On the free side of a glass cabinet door, 994 mm high, an upright holds the pane's edge and the lock. From the free edge, the 5 mm pane starts 69 in, with a 15 mm taped lap, and its clamp's foot ends 53.5 in. A bought swing handle sits 33 in: its 19 mm body has flats 16 apart and passes through 31.5 above mid-height, with an M4 stud 61 below that. Its plate covers 46.5 above to 44.5 below mid-height. The closed door rests against a post 26 behind its skin through stick-on rubber bumpers, 8 across and 6.5 tall, squeezed by 0.5. People may tug the handle with 100 N. The strip also lets in air, through openings under 12 mm wide, and needs an earth point at its foot. One per cabinet, 3,000 a year, indoors.

The bumpers settle the depth. They are 6.5 tall and squeezed to 6, so their seat must be 20 behind the skin. I fold the free edge back 20 and turn in a 12 mm lip, wide enough for an 8 mm bumper. The lip also stiffens the edge that people pull.

The strip is 1.2 mm DC01, 84 wide, punched on standard tools, folded and powder coated. Flanges across top and bottom close the ends, and the lower one has a 4 mm hole for the earth stud.

The lock's hole is 19.4 across with flats 16.4 apart, so the body cannot turn when the handle does. A 4.5 hole below takes the stud. A tug passes through the lock's cam to the post and hardly bends the strip.

Air slots of 40 × 6 stand at 45° every 44.45 mm. The two at mid-height would lie under the handle's plate, so I leave them out and keep 20. The nearest ends 5 mm from the plate.

The part in CadQuery (millimetres):

```python
"""Lock strip."""

import math

import cadquery as cq

M4_HOLE = 4.5
U = 44.45
DOOR_W = 596
DOOR_H = 994
DOOR_D = 20
DOOR_T = 1.2
DOOR_R = 2
DOOR_V = 1
DOOR_LIP = 12
STRIP_W, SLOT_X, SLOT, SLOTS, SLOT_ANGLE = 84, 260, (40, 6), 22, 45
PIVOT = 12
PIVOT_Z = PIVOT - DOOR_V
DOOR_EARTH_X = 250
LOCK_HOLE = (19.4, 16.4)
HANDLE_AT = (-265, 31.5)
HANDLE_STUD = -61

DOOR_BEND = DOOR_R + DOOR_T
STRIP_EDGE, STRIP_BACK = SLOT_X - DOOR_W / 2, SLOT_X + STRIP_W - DOOR_W / 2  # a strip's origin is on its column of slots
SLOT_YS = [U * (k - (SLOTS - 1) / 2) for k in range(SLOTS)]
LOCK_SLOT_YS = [y for y in SLOT_YS if abs(y) > U]

# skin with the upright flange and its lip
door_edge = (
    cq.Workplane("XZ")
    .moveTo(STRIP_BACK, 0)
    .lineTo(STRIP_EDGE + DOOR_BEND, 0)
    .tangentArcPoint((-DOOR_BEND, DOOR_BEND))
    .lineTo(STRIP_EDGE, DOOR_D - DOOR_BEND)
    .tangentArcPoint((DOOR_BEND, DOOR_BEND))
    .lineTo(STRIP_EDGE + DOOR_LIP, DOOR_D)
    .lineTo(STRIP_EDGE + DOOR_LIP, DOOR_D - DOOR_T)
    .lineTo(STRIP_EDGE + DOOR_BEND, DOOR_D - DOOR_T)
    .tangentArcPoint((-DOOR_R, -DOOR_R))
    .lineTo(STRIP_EDGE + DOOR_T, DOOR_BEND)
    .tangentArcPoint((DOOR_R, -DOOR_R))
    .lineTo(STRIP_BACK, DOOR_T)
    .close()
    .extrude(DOOR_H / 2 - DOOR_BEND, both=True)
)

# skin with the flanges at both ends
side = DOOR_H / 2
channel = (
    cq.Workplane("YZ", origin=(STRIP_EDGE + DOOR_BEND, 0, 0))
    .moveTo(-side, DOOR_D)
    .lineTo(-side, DOOR_BEND)
    .tangentArcPoint((DOOR_BEND, -DOOR_BEND))
    .lineTo(side - DOOR_BEND, 0)
    .tangentArcPoint((DOOR_BEND, DOOR_BEND))
    .lineTo(side, DOOR_D)
    .lineTo(side - DOOR_T, DOOR_D)
    .lineTo(side - DOOR_T, DOOR_BEND)
    .tangentArcPoint((-DOOR_R, -DOOR_R))
    .lineTo(-side + DOOR_BEND, DOOR_T)
    .tangentArcPoint((-DOOR_R, DOOR_R))
    .lineTo(-side + DOOR_T, DOOR_D)
    .close()
    .extrude(STRIP_W - DOOR_BEND)
)

slots = (
    cq.Workplane("XY")
    .pushPoints([(0, y) for y in LOCK_SLOT_YS])
    .slot2D(*SLOT, SLOT_ANGLE)
    .extrude(DOOR_T)
)

lock_r, lock_x = LOCK_HOLE[0] / 2, LOCK_HOLE[1] / 2
lock_y = math.sqrt(lock_r**2 - lock_x**2)
lock_hole = (
    cq.Workplane("XY", origin=(HANDLE_AT[0] + SLOT_X, HANDLE_AT[1], 0))
    .moveTo(-lock_x, -lock_y)
    .threePointArc((0, -lock_r), (lock_x, -lock_y))
    .lineTo(lock_x, lock_y)
    .threePointArc((0, lock_r), (-lock_x, lock_y))
    .close()
    .extrude(DOOR_T)
)

handle_stud = (
    cq.Workplane("XY", origin=(HANDLE_AT[0] + SLOT_X, HANDLE_AT[1] + HANDLE_STUD, 0))
    .circle(M4_HOLE / 2)
    .extrude(DOOR_T)
)

# earth stud
earth_stud = (
    cq.Workplane("XZ", origin=(SLOT_X - DOOR_EARTH_X, -DOOR_H / 2, PIVOT_Z))
    .circle(2)
    .extrude(-DOOR_T)
)

strip = (
    door_edge.union(channel)
    .cut(slots)
    .cut(lock_hole)
    .cut(handle_stud)
    .cut(earth_stud)
)

result = strip
```
